A therapist walks behind the exoskeleton and steadies it by two upright handles. You have the upright itself, 100 a year.

It stands in a steel knuckle: a socket of 20.2 mm, 5 mm deep, whose floor is the datum. From there it rises vertically, and its grip part leans 14° forward. It takes a rubber grip, 124 mm long, made for 20 mm tube. A button cap plugs into the top with a 15.8 mm spigot, 10 mm long. The button's body, 12 mm thick, and its 4 mm cable go down inside and leave through a 16 mm hole in the knuckle. The top should end 170 to 200 mm above the datum.

If the patient stumbles, the therapist may pull with 500 N at the middle of the grip. Hands are sweaty, and the handles are wiped daily.

The grip fixes the outside at 20 mm, and spigot, button and cable ask for a 16 mm bore. That leaves a 2 mm wall.

The grip's middle is about 115 mm above the socket's mouth. 500 N x 115 mm on a section modulus of 464 mm³ gives 124 MPa. S355 has ample reserve for that, and it welds to the steel knuckle.

One piece of tube, bent once, keeps the inside smooth for the cable. It rises straight for 46 mm, turns 14° on a 60 mm radius and runs straight for another 124 mm, the grip's full length. The radius is three times the tube's diameter, so the tube stays round and the cable passes easily. The top ends about 181 mm above the datum.

Powder coating after welding protects it against sweat and wiping.

The model, in CadQuery:

```python
"""Handle tube. Measured from the exoskeleton's hip axis: the datum, the socket's floor, lies at z = 166, and the tube's foot is centred on x = 229. Forward is -x."""

from math import cos, radians, sin
import cadquery as cq

HANDLE_X = 229
HANDLE_D = 20
HANDLE_BORE = 16
HANDLE_FOOT = 166
HANDLE_RISE = 46
HANDLE_R = 60
HANDLE_LEAN = 14
GRIP_L = 124

lean = radians(HANDLE_LEAN)

path = (
    cq.Workplane("XZ")
    .moveTo(HANDLE_X, HANDLE_FOOT)
    .vLine(HANDLE_RISE)
    .tangentArcPoint((-HANDLE_R * (1 - cos(lean)), HANDLE_R * sin(lean)))
    .polarLine(GRIP_L, 90 + HANDLE_LEAN)
    .wire()
)

upright = (
    cq.Workplane("XY", origin=(HANDLE_X, 0, HANDLE_FOOT))
    .circle(HANDLE_D / 2)
    .circle(HANDLE_BORE / 2)
    .sweep(path)
)

result = upright
```
